Each sweeping brush of a cleaning robot has an upright motor above a split gear housing. This is the upper half, which carries the motor. 200,000 a year. x runs from the brush's axis (0) to the motor's (35); heights are from the floor, mm.
- Lower half: meets at 24.5. Rim radius 17.6 round x 0 and 17.5, and 14.4 round x 35. Seats of 4.5 bore, 1.2 deep, at x −20.4 and 44.8, with 2.5 screw holes from below.
- Robot's screws pass both halves at (8.75, ±20.5) and (53, 0); 2.5 holes.
- Gear pins: 2 diameter, at x 0 and 17.5, upper ends at 31.35; 8 N at most.
- Largest gear: radius 15.3 round x 17.5, top at 27.6.
- Motor: 24.4 can, face at 31.8, 6 mm boss, M2 threads at y ±8.5.
- Keep hair and grit out.

The pins, the motor and the lower half must line up, so I put all their seats in one ABS moulding that opens straight up and down.

The roof is 1.8 mm thick and the walls 1.5. A 6.1 mm bore centres the motor's boss, two screws hold it, and a cup 9 mm high shields the can with 0.2 mm of clearance.

The pin bosses end at 27.8, 0.2 mm above the big gear. Their blind holes run up to 31.5, which leaves 0.15 mm above the pins and lets no dirt in from above. Even if one end took all 8 N, the pressure would be 8 / (2 x 3.55) = 1.1 MPa, little for ABS.

Two 4.4 mm spigots drop into the lower half's seats and locate the housing. They are 1.1 mm long, so that the rims meet before the spigots bottom. The closing screws cut their threads inside them. Ears 1.8 mm thick take the robot's own screws, so the drive stays closed when it is removed.

The part in build123d (millimetres):

```python
"""Brush case top."""

import math
from build123d import *

SIDES = (-1, 1)
CUT = Mode.SUBTRACT
DRAFT, CORE_DRAFT = 0.6, 1  # degrees, on moulded faces over 3 mm high, but for teeth and seats; on small cores and round walls


def both(*spots):
    """Each spot on the left and on the right."""
    return [(x, side * y) for x, y in spots for side in SIDES]


SMALL = (1.75, 2.5, 4.4)
SPIGOT = (4.4, 1.2)
PIN_SEAT = 2.04
BRUSH_MOTOR = (24.4, 18.4, 2, 8, 6, 8.5)  # 310 frame
BRUSH_MODULE = 0.5
BRUSH_PINION = 10
BRUSH_GEAR = 60
BRUSH_STAGE = BRUSH_MODULE * (BRUSH_PINION + BRUSH_GEAR) / 2
BOX_R = 17.6
BOX_SPLIT = 24.5
BOX_TOP = 31.8
EAR = 1.8
BOX_EARS = [(8.75, 20.5), (8.75, -20.5), (53, 0)]
BOX_SCREWS = [(-20.4, 0), (44.8, 0)]
BOX_PIN_Z = (17.4, 31.5)


def plan(points, radius=0):
    with BuildSketch() as outline:
        turn = sum(a[0] * b[1] - a[1] * b[0] for a, b in zip(points, [*points[1:], points[0]]))
        Polygon(*(points if turn > 0 else points[::-1]), align=None)
        if radius:
            fillet(outline.vertices(), radius)
    return outline.sketch


def discs(spots, diameter):
    with BuildSketch() as outline:
        with Locations(*spots):
            Circle(diameter / 2)
    return outline.sketch


def circle(radius, x=0, y=0):
    return discs([(x, y)], 2 * radius)


def stadium(a, b, radius):
    with BuildSketch() as outline:
        with Locations(((a[0] + b[0]) / 2, (a[1] + b[1]) / 2)):
            SlotCenterToCenter(math.dist(a, b), 2 * radius, rotation=math.degrees(math.atan2(b[1] - a[1], b[0] - a[0])))
    return outline.sketch


def drafted(outline, z0, z1, draft=DRAFT):
    """The outline has its size at z0 and narrows by the draft toward z1."""
    solids = []
    for face in outline.faces():
        solid = Solid.extrude(Pos(0, 0, z0) * face, (0, 0, z1 - z0))
        if draft and abs(z1 - z0) > 3:
            walls = [f for f in solid.faces() if abs(f.normal_at().Z) < 0.5]
            solid = solid.draft(walls, Plane((0, 0, z0), z_dir=(0, 0, z1 - z0)), draft)
        solids.append(solid)
    return Part() + solids


def spun(profile, x=0, y=0):
    """A profile of (radius, z) turned about an upright axis."""
    return Pos(x, y) * Solid.revolve((Plane.XZ * plan(profile)).face(), 360, Axis.Z)


def pull(outline, z0, z1, draft=DRAFT):
    add(drafted(outline, z0, z1, draft))


def sink(outline, z0, z1, draft=DRAFT):
    add(drafted(outline, z0, z1, draft), mode=CUT)


def bore(spots, diameter, z0, z1, lead=0.0):
    """Holes from z0 to z1, with a lead-in at z0."""
    r, way = diameter / 2, math.copysign(1, z1 - z0)
    mouth = [(r + lead, z0), (r, z0 + way * lead)] if lead else [(r, z0)]
    add([spun([(0, z0), *mouth, (r, z1), (0, z1)], x, y) for x, y in spots], mode=CUT)


def seat_bore(spots, diameter, z0, z1):
    """Holes from z0 to z1 that narrow by their draft to a straight seat at the far end."""
    r, way = diameter / 2, math.copysign(1, z1 - z0)
    mouth = r + (abs(z1 - z0) - 2.8) * math.tan(math.radians(CORE_DRAFT))
    add([spun([(0, z0), (mouth + 0.3, z0), (mouth, z0 + way * 0.3), (r, z1 - way * 2.8), (r, z1), (0, z1)], x, y) for x, y in spots], mode=CUT)


def raise_spigots(spots, split, top):
    """Screw bosses of a housing's upper half, whose ends locate it in the lower one."""
    end = split - SPIGOT[1] + 0.1
    pull(discs(spots, SPIGOT[0] + 1.8), split, top)
    add([spun([(0, end), (SPIGOT[0] / 2 - 0.3, end), (SPIGOT[0] / 2, end + 0.3), (SPIGOT[0] / 2, split), (0, split)], x, y) for x, y in spots])
    seat_bore(spots, SMALL[0], end, split + 4.4)


def box_outline(grow=0.0):
    return stadium((0, 0), (BRUSH_STAGE, 0), BOX_R + grow) + stadium((BRUSH_STAGE, 0), (2 * BRUSH_STAGE, 0), 14.4 + grow)


def box_ears():
    return stadium(*BOX_EARS[:2], 3) + stadium((2 * BRUSH_STAGE, 0), BOX_EARS[2], 3)


roof, motor = BOX_TOP - 1.8, 2 * BRUSH_STAGE
with BuildPart() as top:
    pull(box_outline(), BOX_SPLIT, BOX_TOP, CORE_DRAFT)
    pull(box_ears(), BOX_SPLIT, BOX_SPLIT + EAR)
    sink(box_outline(-1.5), BOX_SPLIT, roof, CORE_DRAFT)
    pull(circle(14.1, motor) - circle(BRUSH_MOTOR[0] / 2 + 0.2, motor), BOX_TOP, BOX_TOP + 9, CORE_DRAFT)  # the motor's cup
    pins = [(0, 0), (BRUSH_STAGE, 0)]
    pull(discs(pins, 4.4), roof, BOX_SPLIT + 3.3)
    pull(discs(pins, 4.4), BOX_TOP, BOX_PIN_Z[1] + 1)
    seat_bore(pins, PIN_SEAT, BOX_SPLIT + 3.3, BOX_PIN_Z[1])
    pull(discs(BOX_SCREWS[1:], SPIGOT[0] + 2.1), roof, BOX_SPLIT, CORE_DRAFT)
    raise_spigots(BOX_SCREWS, BOX_SPLIT, roof + 0.2)
    bore([(motor, 0)], BRUSH_MOTOR[4] + 0.1, BOX_TOP, roof, 0.3)
    bore(both((motor, BRUSH_MOTOR[5])), 2.2, BOX_TOP, roof)
    bore(BOX_EARS, SMALL[1], BOX_SPLIT, BOX_SPLIT + EAR)

result = top.part
```
